The hub carries two magnet rings on the tail of a servo motor's shaft. Distances are in mm, rearward from the shaft's shoulder.

- Shaft: 11.98 diameter, shoulder 20 across. A key 4 wide stands 1.5 proud from 5 to 15. An M12 × 1 thread begins at 21 for a 6 thick nut.
- Speed ring: 37 outside, 30 bore, 8 wide, six poles on its rim. It runs centred in a stator of 38 bore that stands from 5 to 15.
- Position ring: 36 outside, 24 bore, 3 thick, six poles on its rear face, which must lie at 24, facing Hall switches on a board at 27.
- Neither ring's field may disturb the other's reading.
- Both rings keep their angle to the key.
- 3,000 rpm; 3,000 hubs a year.

Both rings must run true and keep one angle, so a single turned hub carries them, clamped between the shaft's shoulder and the nut. It is 24 mm long, which puts the position ring's face where the switches need it and covers the start of the thread, so the nut can pull tight.

Between the rings stands a collar, 36 mm across and 7 mm thick. It is the stop for both of them. Being steel, it also takes up their stray fields and keeps the two apart. The speed ring sits from 6 to 14, centred in its stator.

The seats are 29.9 and 23.9 mm across, which leaves 0.05 mm all round for glue.

The material is free-cutting 11SMnPb30, turned from bar. The keyway is broached right through and reaches 7.8 mm from the axis, so even the small rear seat keeps about 4 mm of wall above it.

The model, in OpenSCAD:

```openscad
// Tacho hub. z runs rearward from the motor's mounting face, which puts the shaft's shoulder at 314.

$fn = 96;
eps = 0.01;

SHEET = 0.5;
TACHO_AT = 319;
TACHO_SHEETS = 20;
TACHO_STACK = SHEET * TACHO_SHEETS;  // stacked to height, within half a sheet
TACHO_END = TACHO_AT + TACHO_STACK;
TACHO_RING_BORE = 30;
POSITION_OD = 36;
POSITION_BORE = 24;
POSITION_W = 3;
TACHO_HUB_AT = 314;
TACHO_HUB_END = 338;
TACHO_HUB_BORE = 12;
TACHO_HUB_CSK = TACHO_HUB_BORE + 0.8;
// DIN 6885 A
TACHO_KEY_WIDE = 4;
TACHO_KEY_HIGH = 4;
TACHO_KEY_DEEP = 2.5;
TACHO_RING_END = TACHO_END - 1;

// How far a hub's keyway reaches from the axis.
function keyway_top(seat, high, deep) = seat / 2 - deep + high + 0.3;

front = TACHO_RING_BORE / 2 - 0.05;
collar = POSITION_OD / 2;
rear = POSITION_BORE / 2 - 0.05;

module hub() {
    difference() {
        rotate_extrude()
            polygon([
                [0, TACHO_HUB_AT], [front, TACHO_HUB_AT],
                [front, TACHO_RING_END], [collar, TACHO_RING_END],
                [collar, TACHO_HUB_END - POSITION_W],
                [rear, TACHO_HUB_END - POSITION_W],
                [rear, TACHO_HUB_END], [0, TACHO_HUB_END],
            ]);  // the collar keeps the two magnets' fields apart

        translate([0, 0, TACHO_HUB_AT - eps]) {
            cylinder(h = TACHO_HUB_END - TACHO_HUB_AT + 2 * eps, d = TACHO_HUB_BORE);
            // 90 degree countersink
            cylinder(h = TACHO_HUB_CSK / 2 + eps, r1 = TACHO_HUB_CSK / 2 + eps, r2 = 0);
        }
    }
}

module keyway() {
    translate([-TACHO_KEY_WIDE / 2, 0, TACHO_HUB_AT - eps])
        cube([
            TACHO_KEY_WIDE,
            keyway_top(TACHO_HUB_BORE, TACHO_KEY_HIGH, TACHO_KEY_DEEP),
            TACHO_HUB_END - TACHO_HUB_AT + 2 * eps
        ]);
}

difference() {
    hub();
    keyway();
}
```
